Design the folding toe of a hand truck, which carries 70 kg centred 112 mm forward of its hinge and must reach at least 195 mm forward of it. From the hinge axis and the centreline, with the truck upright: 8 mm pins lie on the axis and run out past block faces at 187.3 mm on each side; the blocks stop the toe 17 mm below the axis, 24 to 38 mm behind it, across 145.5 to 186 mm. The 17 mm is square to the open toe, which dips 4.5° from square to the frame. At each side a nylon leaf 14 mm wide and 2.9 mm thick lies crosswise, out to 190.5 mm, 29 mm behind the axis and can yield 2 mm, to hold the toe open; its upper edge is rounded about a centre that lies 9° above square to the frame, and from there the leaf runs down square to the line from the axis. Folded, the toe lies back on two mounts whose tops are 14 mm from the axis, 45 to 165 mm above it and flat across about 143 to 165 mm. It scrapes over wet yards, and 20,000 are needed a year.

Seventy kilos at 112 mm make 77 N m, which the two heels pass to the blocks at about 31 mm, with 2.5 kN in all. I press the plate from 2.5 mm S355, 380 mm wide and 274 mm from heel to tip.

Flat heel roots, 69 mm wide each, would see about 347 MPa, right at yield. So the sides are flanged, the notch between the heels has a flange too, and 4 mm beads stiffen the face. Four windows take out mass.

The side flanges become ears with 8.2 mm holes that turn on the pins. A rounded hump on each ear's edge must climb the nylon leaf before the plate can close. Further out the flanges are trimmed to land on the mounts.

Blanking, pressing, trimming and piercing suit 20,000 a year, and paint follows. I expect first yield at about 80 kg held clear of the floor, so the rating has to be tested.

The model, in CadQuery:

```python
"""Toe plate, drawn open but upside down: x across from the centreline, y forward and z down from the hinge axis."""

import math
import cadquery as cq

PIN_BORE = 8.2
RAIL_X = 160
RAIL_Z = 175
DECK_Z = 189
TOE_LEAN = 4.5
TOE_T = 2.5
TOE_BACK = 17
TOE_X, TOE_HEEL, TOE_KNEE, TOE_STEP, TOE_TIP = 190, -38, 100, 156, 236
TOE_SLANT, TOE_BEND_R, TOE_KNEE_R, TOE_STEP_R, TOE_TIP_R, TOE_RIM_IN = 28, 4, 50, 15, 40, 5.4
TOE_RUN_OUT, TOE_FORM_DEPTH = 20, 40  # of the pressing before it is trimmed
TOE_NOTCH_X, TOE_SILL, TOE_NOTCH_R, TOE_NOTCH_SLANT, TOE_SILL_EDGE = 121, -11, 8, 34, 8  # the flanged notch between the heels
TOE_EAR = [(-20, -13, 8), (13, -13, 12), (18, 2, 10), (100, 8, 20), (128, DECK_Z - RAIL_Z + 0.1, 60)]
TOE_TOP_WINDOW = [(14, 208, 10), (102, 208, 24), (126, 167, 3), (14, 43, 9)]
TOE_SIDE_WINDOW = [(136, 148, 7), (162, 100, 30), (162, 15, 10), (15, 15, 18)]
BEAD_H, BEAD_SLOPE, BEAD_R = 4, 50, 2.5  # edges and corners as round as cold S355 asks
TOE_BEADS = [(9, 192, 6), (11, 35.5, 11.5), (129, 166.5, 4), (115.5, 189, 6), (129, 197.5, 6), (182, 98, 42), (182, -18, 6),
             (137, -18, 6), (164.5, 10, 8), (164.5, 101, 32), (136.5, 152.5, 9.5), (19, 23, 16), (63, -3, 6), (37, -3, 6)]
TOE_BEAD_CROTCH = (0, 26, 3)
TOE_ISLAND = [(55, 11.5, 6), (75, -3, 6), (141, -3, 6), (157, 11.5, 6)]
CLICK_R = 29
CLICK_ANGLE = 9
EAR_NOTCH = [(-13.8, -2.2, 1.2), (0.25, -2.2, 1.2), (2.6, 0.9, 2.2), (10.5, -3.3, 6)]  # from the centre of the rounding on the leaf's upper edge: upward, and away from the axis


def tan(degrees):
    return math.tan(math.radians(degrees))


def outline(sketch, corners, inset=0.0):
    """A closed wire on a workplane through corners (u, v) or (u, v, radius), drawn in by inset all round."""
    points = [cq.Vector(c[0], c[1]) for c in corners]
    hand = math.copysign(1, sum(a.cross(b).z for a, b in zip(points, points[1:] + points[:1])))
    for k, corner in enumerate(corners):
        before = (points[k] - points[k - 1]).normalized()
        after = (points[(k + 1) % len(points)] - points[k]).normalized()
        turn = math.atan2(before.cross(after).z, before.dot(after))
        left = cq.Vector(0, 0, 1).cross(before + after).normalized()
        tip = points[k] + left * (hand * inset / math.cos(turn / 2))
        radius = corner[2] - inset * hand * math.copysign(1, turn) if len(corner) > 2 else 0
        rounded = radius >= 0.3
        reach = radius * math.tan(abs(turn) / 2) if rounded else 0
        start = tip - before * reach
        sketch = sketch.lineTo(start.x, start.y) if k else sketch.moveTo(start.x, start.y)
        if rounded:
            middle = tip + left * math.copysign(radius / math.cos(turn / 2) - radius, turn)
            sketch = sketch.threePointArc(middle, tip + after * reach)
    return sketch.close()


def flipped(corners):
    return [(-c[0], *c[1:]) for c in reversed(corners)]


def both(half):
    """The corners of a symmetric outline from its right half."""
    return half + flipped(half)


def level(z):
    """Workplane (x, y) at a height."""
    return cq.Workplane("XY", origin=(0, 0, z))


def toe_slant(v):
    """Half the toe plate's width on its slanted sides."""
    return TOE_X - (v - TOE_KNEE) * tan(TOE_SLANT)


def toe_form(inset):
    """What lies behind the pressing's outer face (inset 0) or its inner face (inset TOE_T)."""
    face, foot, tip = TOE_BACK + TOE_T - inset, TOE_HEEL - TOE_RUN_OUT, TOE_TIP + TOE_RUN_OUT
    notch = [(TOE_NOTCH_X, TOE_SILL, TOE_NOTCH_R), (TOE_NOTCH_X + (TOE_SILL - foot) * tan(TOE_NOTCH_SLANT), foot)]
    corners = both([*notch, (TOE_X, foot), (TOE_X, TOE_KNEE, TOE_KNEE_R), (toe_slant(tip), tip)])
    form = (
        outline(level(face), corners, inset)
        .extrude(inset - TOE_FORM_DEPTH)
        .edges(">Z")
        .filter(lambda e: foot + 5 < e.Center().y < tip - 5)
        .fillet(TOE_BEND_R + TOE_T - inset)
    )
    bead_inset = inset * tan(BEAD_SLOPE / 2)
    for bead in [TOE_BEADS + [TOE_BEAD_CROTCH] + flipped(TOE_BEADS), TOE_ISLAND, flipped(TOE_ISLAND)]:
        bottom = outline(level(face), bead, bead_inset).val()
        top = outline(level(face + BEAD_H), bead, bead_inset + BEAD_H * tan(90 - BEAD_SLOPE)).val()
        form = form.union(cq.Workplane(obj=cq.Solid.makeLoft([bottom, top], True)))
    form = form.edges(">Z").fillet(BEAD_R + TOE_T - inset)
    ground = form.faces("|Z").filter(lambda f: abs(f.Center().z - face) < 0.1).val()
    return form.newObject([edge for wire in ground.innerWires() for edge in wire.Edges()]).fillet(BEAD_R + inset)


def ear_notch():
    """Corners (v, w) of the notch that the click leaf lies in when the plate is open, and of the hump that it must climb."""
    angle = math.radians(CLICK_ANGLE - 90 - TOE_LEAN)
    c, s = math.cos(angle), math.sin(angle)
    corners = [(a * c + (CLICK_R + b) * s, a * s - (CLICK_R + b) * c, radius) for a, b, radius in EAR_NOTCH]
    return [(TOE_HEEL, corners[0][1] + 0.5, 2), *corners]


def toe_windows():
    return [corners for window in (TOE_TOP_WINDOW, TOE_SIDE_WINDOW) for corners in (window, flipped(window))]


# beyond the step the side flanges have run out
rim = [(TOE_X + 5, TOE_HEEL), (TOE_X + 5, TOE_STEP - 18), (toe_slant(TOE_STEP + 5) - TOE_RIM_IN, TOE_STEP + 5, TOE_STEP_R),
       (toe_slant(TOE_TIP) - TOE_RIM_IN, TOE_TIP, TOE_TIP_R)]
profile = ear_notch() + TOE_EAR + [(TOE_TIP + 5, TOE_EAR[-1][1]), (TOE_TIP + 5, 30), (TOE_HEEL - 5, 30), (TOE_HEEL - 5, 12), (TOE_HEEL, 12)]

plate = (
    toe_form(0)
    .cut(toe_form(TOE_T))
    .intersect(outline(level(0), both(rim)).extrude(400, both=True))
    .intersect(outline(cq.Workplane("YZ"), profile).extrude(400, both=True))
)
plate = plate.cut(
    cq.Workplane("XY")
    .box(2 * RAIL_X, -TOE_HEEL, TOE_FORM_DEPTH + TOE_SILL_EDGE, centered=(True, False, False))
    .translate((0, TOE_HEEL - 1, -TOE_FORM_DEPTH))
)
for window in toe_windows():
    plate = plate.cut(outline(level(0), window).extrude(30))
plate = plate.cut(cq.Workplane("YZ", origin=(-TOE_X, 0, 0)).circle(PIN_BORE / 2).extrude(2 * TOE_X))

result = plate
```
